A slit hub, 10 mm outside, has to be squeezed onto a 6.35 mm motor shaft so that it carries 1.25 N·m both ways without slip, at up to 1,500 rpm, and the squeezing part is what we need, 2,500 times a year. From the hub's free end there is 10.7 mm of length to sit on, the 1 mm slit runs across the hub, and a 2.7 mm radial hole, square to the slit, lies at 7.7 mm for a 2.5 mm pin that must keep the slackened part in place. The key comes in square to the shaft, 9 mm off the axis and 5.7 mm from the hub's end, and on assembly the part passes, without any screw in it, through a 26 mm bore into the 32 mm room where it turns. A screw can follow through the key's hole, which is 8.8 mm wide.

The key's position fixes the layout: one M4 screw across a single slit, 9 mm off the axis. At 4.2 N·m it pulls about 5.2 kN, and with friction of 0.12 the shaft holds 2 × 0.12 × 5,200 × 0.0032 = 4 N·m, three times the need.

I turn the collar from quenched and tempered 42CrMo4, because the thread is cut in the collar itself and is used each time the collar is slackened. It is 25.6 mm outside, to pass the 26 mm bore, and 10 mm wide. The bore is 10.02 mm, so it slides onto the hub.

The screw's head sits in a counterbore, with 3 mm of steel between it and the slit. The head still stands out past the collar's rim and sweeps about 29 mm, so the M4 × 12 screw goes in only once the collar is through the 26 mm bore; in the 32 mm room it clears the wall by about 1.5 mm. A 7 mm pocket diametrically opposite the counterbore balances the material removed there.

The pin hole is 0.015 mm tight and lies 2 mm off the collar's middle, so the collar fits one way round only, slit over slit.

The part in FreeCAD (millimetres):

```python
"""Clamp collar. Slit on one side; the pocket opposite the screw's head balances it.
z = 0 is the collar's middle, 5.7 mm from the hub's free end, and +z points away from that end."""

import FreeCAD as App
import Part
from FreeCAD import Vector

LEAD_IN = 0.3  # chamfer on the outer rims, the bore and the mouth of the pin hole
M4 = 4
M4_CLEAR = 4.5
M4_CBORE = 7.5
PIN_FIT = 0.015
PLUG_OFFSET = 9
HUB_D = 10
SLIT_W = 1
COLLAR_D = 25.6
COLLAR_W = 10
COLLAR_PLAY = 0.02
COLLAR_SEAT = 3.5
COLLAR_PIN_D = 2.5
COLLAR_PIN_AT, COLLAR_PIN_TOP, COLLAR_PIN_SPOT_D = 2, 11.8, 5  # off centre, so that the collar fits one way round only; pressed flush with its spot face
BALANCE_D, BALANCE_FLOOR = 7, 4.5
X, Y, Z = Vector(1, 0, 0), Vector(0, 1, 0), Vector(0, 0, 1)


def drilled(d, depth):
    """A hole along -z with a chamfered mouth."""
    hole = Part.makeCylinder(d / 2, depth, Vector(0, 0, -depth))
    mouth = Part.makeCone(d / 2, d / 2 + LEAD_IN, LEAD_IN, Vector(0, 0, -LEAD_IN))
    return hole.fuse(mouth)


bore, w = HUB_D + COLLAR_PLAY, COLLAR_W / 2
collar = Part.makeCylinder(COLLAR_D / 2, COLLAR_W, Vector(0, 0, -w))
collar = collar.cut(Part.makeCylinder(bore / 2, COLLAR_W, Vector(0, 0, -w)))
collar = collar.makeChamfer(LEAD_IN, [e for e in collar.Edges if isinstance(e.Curve, Part.Circle)])
collar = collar.rotated(Vector(0, 0, 0), Z, 180)  # puts the seams of the round faces in the slit
collar = collar.cut(Part.makeBox(COLLAR_D, SLIT_W, COLLAR_W, Vector(-COLLAR_D, -SLIT_W / 2, -w)))

# clamping screw
collar = collar.cut(Part.makeCylinder(M4 / 2, COLLAR_D, Vector(-PLUG_OFFSET, -COLLAR_D / 2, 0), Y))
collar = collar.cut(Part.makeCylinder(M4_CLEAR / 2, COLLAR_D, Vector(-PLUG_OFFSET, 0, 0), Y))
collar = collar.cut(Part.makeCylinder(M4_CBORE / 2, COLLAR_D, Vector(-PLUG_OFFSET, COLLAR_SEAT, 0), Y))

# balancing pocket
collar = collar.cut(Part.makeCylinder(BALANCE_D / 2, COLLAR_D, Vector(PLUG_OFFSET, -BALANCE_FLOOR, 0), -Y))

# pin hole and its spot face
pin_top = Vector(0, COLLAR_PIN_TOP, COLLAR_PIN_AT)
collar = collar.cut(Part.makeCylinder(COLLAR_PIN_SPOT_D / 2, COLLAR_D, pin_top, Y))
pin_hole = drilled(COLLAR_PIN_D - PIN_FIT, COLLAR_PIN_TOP)
pin_hole.Placement = App.Placement(pin_top, App.Rotation(X, -90))
collar = collar.cut(pin_hole)

result = collar.removeSplitter()
Part.show(result)
```
